- A small ring has three jobs on a camera's fixed spindle: hold a ball bearing's inner ring in place, carry a sensor magnet, and be the fixed face of a slip clutch.
- Spindle diameter 19.99 mm. Datum: the bearing's front face; distances run forward.
- The magnet is a ring of 24 mm bore, 34 mm outside and 2.5 mm thick, magnetised across. It must stay clear of the bearing, and a sensor reads it from the side.
- A brass gear's flat web, bore 20.05 mm, rubs at 4 mm. Springs press it on with 160 N; it slips at 0.5 N m.
- Greased, dry gas. 100 a year.

The magnet decides the material. Ordinary steel inside the ring would draw its field away from the sensor; 303 stainless barely does, and it wears well against brass.

I turn one stepped ring. The hub is 23.8 mm across and 3 mm long, which centres the magnet and bears on the bearing. In front of it a flange of 28 mm, 1 mm thick, is the magnet's stop: glued against it, the magnet can't turn or slide back, lies from 0.5 to 3 mm and so clears the bearing by 0.5 mm.

The flange's front is the clutch face, ground flat so that the slip torque stays even. Allowing for the chamfer in the gear's bore, about 275 mm2 rub, so 160 N presses with 0.6 MPa.

The 20.05 mm bore leaves a thin gap on the spindle for retaining compound, and needs no key or thread.

The part in CadQuery (millimetres):

```python
"""Roll collar. z runs backward: the bearing's front face, the brief's datum, is at z = 76, and the clutch face at z = 72."""

import cadquery as cq

SLIP = 0.05
LEAD = 0.4
END_CAP_FRONT = 76
ROLL_BEARING, ROLL_BEARING_YS = (20, 32, 7), (END_CAP_FRONT, 90)
ROLL_GEAR_WEB = (69.5, 72)
ROLL_COLLAR = (23.8, 28)
ROLL_MAGNET_Y = 73


bore, hub, flange = (ROLL_BEARING[0] + SLIP) / 2, ROLL_COLLAR[0] / 2, ROLL_COLLAR[1] / 2
collar = (
    cq.Workplane("XZ")
    .polyline([
        (bore, ROLL_GEAR_WEB[1]),
        (flange, ROLL_GEAR_WEB[1]),
        (flange, ROLL_MAGNET_Y),
        (hub, ROLL_MAGNET_Y),
        (hub, ROLL_BEARING_YS[0] - 0.3),
        (hub - 0.3, ROLL_BEARING_YS[0]),
        (bore + LEAD, ROLL_BEARING_YS[0]),
        (bore, ROLL_BEARING_YS[0] - LEAD),
    ])
    .close()
    .revolve(360, (0, 0, 0), (0, 1, 0))
)

result = collar
```
